Two rows of eight battery cells each need an insulating frame that parts the live bars and holds the pole's nut; the second row mirrors the first. From the row's centre and the can tops, cells are 49.8 mm apart, with 3 mm high posts in 22 mm collars at x ±61.5 and 20 × 10 mm gas vents at x 0; 32 mm bars join the posts in pairs, and a 40 mm hold-down bar presses through foam along the middle, 4 mm up. The pole's 32 mm tab lies at x −61.5, y −199.3 on an M6 plate nut, 20 × 12 × 5 mm, whose top is 12 mm up, under a bolt and boot reaching 22.3 mm; a link crosses inwards at y 174.3, sensing leads run along x ±30, and room ends at x ±86.9, y ±209.7 and 33 mm up; 6,000 a year, indoors.

I mould this insulating frame in flame-retardant PC-ABS. Its 2 mm deck lies on the cans, below the 3 mm posts, so the bars rest on metal. It has 25 mm holes round the collars and a 22 × 12 mm window over each vent.

Ribs 5 mm high part the bars and guide the hold-down bar with 0.5 mm a side. The inner long rib stops short of both ends, where the link crosses.

The nut lies in a pocket with about 0.25 mm of room a side, which stops it turning. Ledges hold it 5 mm above the deck, with room for the bolt's end, and it stands 0.5 mm above the pocket's walls, so no plastic is clamped. Guards beside it rise 28 mm above the cans, past the boot. Both ends have this seat, so one mould serves both rows.

Small bridges take the leads' ties. Their windows open downwards, so no slides are needed.

The model, in FreeCAD:

```python
"""Carrier. It rides on a row of cells; its ribs part the busbars. The outer line of posts is at +x. Turned round, it serves the other row,
so each end has a seat for an end tab: a pocket for the nut, between guards that stand above the bolt."""

import math

import FreeCAD as App
import Part
from FreeCAD import Vector

FILM = 0.5
DRAFT = 0.75
CELL_W = 173.9
CELL_T = 47.8
POST_X_CELL = 61.5
COLLAR = 22
CELLS = 8
FOAM_FITTED = 2
PITCH = CELL_T + FOAM_FITTED
STACK = CELLS * PITCH + 2 * FILM
STACK_FRONT = 120
STACK_Y = STACK_FRONT + STACK / 2
CELL_AT = [(k - (CELLS - 1) / 2) * PITCH for k in range(CELLS)]
GAP_AT = [(k - CELLS / 2) * PITCH for k in range(CELLS + 1)]
CARRIER_WALL, RIB, RIB_H, VENT = 2, 1.4, 5, (22, 12)
COLLAR_PLAY, WIRE_X, TIE_BRIDGE, TIE_WINDOW = 1.5, 30, (3, 10), (5, 6, 5.5)
BAR_W = 40
BUS_W = 32
TAB_BOLT = 25
TAB_NUT = (20, 12, 5)
TAB_Y = STACK_Y + CELL_AT[0] - TAB_BOLT
GUARD, GUARD_H = 2.2, 26
SIDES = (-1, 1)


def drafted(size, place, z, high, taper):
    """A block centred on place, standing on z, whose sides lean in by taper degrees."""
    x, y = size[0] / 2, size[1] / 2
    inset = high * math.tan(math.radians(taper))
    block = Part.makeWedge(-x, 0, -y, -y + inset, -x + inset, x, high, y, y - inset, x - inset)
    block.rotate(Vector(0, 0, 0), Vector(1, 0, 0), 90)
    block.translate(Vector(place[0], place[1], z))
    return block


def tie_windows():
    """The room under the carrier's tie bridges."""
    return [drafted(TIE_WINDOW[:2], (s * WIRE_X, y), 0, TIE_WINDOW[2], 3) for s in SIDES for y in GAP_AT]


def vent():
    """A slot through the carrier, along x."""
    reach, r = (VENT[0] - VENT[1]) / 2, VENT[1] / 2
    a, b, c, d = Vector(-reach, -r, 0), Vector(reach, -r, 0), Vector(reach, r, 0), Vector(-reach, r, 0)
    outline = Part.Wire([
        Part.LineSegment(a, b).toShape(),
        Part.Arc(b, Vector(reach + r, 0, 0), c).toShape(),
        Part.LineSegment(c, d).toShape(),
        Part.Arc(d, Vector(-reach - r, 0, 0), a).toShape(),
    ])
    return Part.Face(outline).extrude(Vector(0, 0, CARRIER_WALL))


bay, pocket = BUS_W + 8, (TAB_NUT[0] + 0.3, TAB_NUT[1] + 0.3)
seat, seats = (pocket[0] + 2 * CARRIER_WALL, pocket[1] + 2 * CARRIER_WALL), [(-POST_X_CELL, s * (STACK_Y - TAB_Y)) for s in SIDES]
beside = lambda reach: [(x + s * reach, y) for x, y in seats for s in SIDES]
walls = [((RIB, CELLS * PITCH), [(POST_X_CELL + bay / 2, 0)] + [(s * (BAR_W / 2 + 1.2), 0) for s in SIDES], RIB_H),
         ((RIB, 6 * PITCH + RIB), [(-POST_X_CELL - bay / 2, 0)], RIB_H),
         ((bay, RIB), [(POST_X_CELL, y) for y in GAP_AT[2:-1:2]] + [(-POST_X_CELL, y) for y in GAP_AT[1::2]], RIB_H),
         (TIE_BRIDGE, [(s * WIRE_X, y) for s in SIDES for y in GAP_AT], RIB_H),
         (seat, seats, RIB_H + TAB_NUT[2] - 0.5), ((GUARD, seat[1]), beside(BUS_W / 2 + 2.5), GUARD_H)]

width, length = CELL_W - 1, 2 * (STACK_Y - TAB_Y) + seat[1] + 1.5
carrier = Part.makeBox(width, length, CARRIER_WALL, Vector(-width / 2, -length / 2, 0))
corners = [e for e in carrier.Edges if abs(e.CenterOfMass.z - CARRIER_WALL / 2) < 0.01]
carrier = carrier.makeFillet(3, corners)
holes = [vent().translated(Vector(0, y, 0)) for y in CELL_AT]
holes += [Part.makeCylinder(COLLAR / 2 + COLLAR_PLAY, CARRIER_WALL, Vector(s * POST_X_CELL, y, 0)) for s in SIDES for y in CELL_AT]
carrier = carrier.cut(holes)

ribs = [drafted(size, place, CARRIER_WALL, high, DRAFT) for size, places, high in walls for place in places]
carrier = carrier.multiFuse(ribs).removeSplitter()
flanks = [f for f in carrier.Faces if isinstance(f.Surface, Part.Plane) and 0.01 < f.normalAt(0, 0).z < 0.1]
feet = [e for f in flanks for e in f.Edges if abs(e.CenterOfMass.z - CARRIER_WALL) < 0.001]
carrier = carrier.makeFillet(0.5, feet)

carrier = carrier.cut([drafted(pocket, place, CARRIER_WALL, RIB_H + TAB_NUT[2], -DRAFT) for place in seats])
# ledges under the nut
ledges = [drafted((RIB, pocket[1] + 1), place, CARRIER_WALL, RIB_H, DRAFT) for place in beside(6)]
carrier = carrier.multiFuse(ledges).removeSplitter()
carrier = carrier.cut(tie_windows()).removeSplitter()

result = carrier
Part.show(result)
```
